A driverless tug pulls trolleys from a hitch on its tail step, which is only 3 mm sheet. We need the piece under that sheet that takes the hitch's load into the body. Take the centre of its top face as datum, x across, y rearward. Four M8 screws come down at (±52, ±32), and their tips reach 9 mm below the datum. A 20 mm drop pin passes at (0, 22) and must not touch.

The side walls' inner faces are at x = ±222, and the tail's bend begins at y = 56. Two 8 mm webs rise from below at (±145, 26), each with a tab 16 mm long in y and 6 mm high, which must set their place. A trolley can snatch rearward with 785 N, up to 40 mm above the datum. Indoor use, 300 a year.

The load arrives at four screws in the middle and has to leave at the walls and webs, so the piece is one flat plate across the full 444 mm, 100 mm deep. It is laser-cut from 8 mm S235, which welds to walls and sheet.

The snatch makes 785 x 40 = 31 N m. Over the 64 mm between screw rows, two screws share it at about 245 N each. The M8 threads are tapped straight into the plate: 8 mm gives over six turns, and no nuts have to be held under the step.

The drop pin's hole is 23 mm, 1.5 mm clear all round, so the hitch carries the pin and this plate doesn't. Two slots of 8.2 x 16.2 mm take the webs' tabs with 0.2 mm of play and place them for welding. The tabs end inside the plate's thickness.

The model, in CadQuery:

```python
"""Hitch doubler."""

import cadquery as cq

SKIN = 3
THICK = 8
BOTH = (-1, 1)
HALF = 225
INNER = HALF - SKIN
TAB_PLAY = 0.2
TAIL_WEB_X = 145
TAIL_WEB_Y = 588
TAIL_WEB_TAB = (16, 6)
HITCH_Y, HITCH_BASE, HITCH_HOLES = 562, (140, 100), (104, 64)
DROP_PIN_Y = 22
DROP_PIN_WAY = 23
TAIL_WEB_SLOT = (THICK + TAB_PLAY, TAIL_WEB_TAB[0] + TAB_PLAY)

plate = (
    cq.Workplane("XY")
    .rect(2 * INNER, HITCH_BASE[1])
    .pushPoints([(side * TAIL_WEB_X, TAIL_WEB_Y - HITCH_Y) for side in BOTH])
    .rect(*TAIL_WEB_SLOT)
    .extrude(-THICK)
    .rarray(*HITCH_HOLES, 2, 2)
    .hole(8)
    .pushPoints([(0, DROP_PIN_Y)])
    .hole(DROP_PIN_WAY)
)

result = plate
```
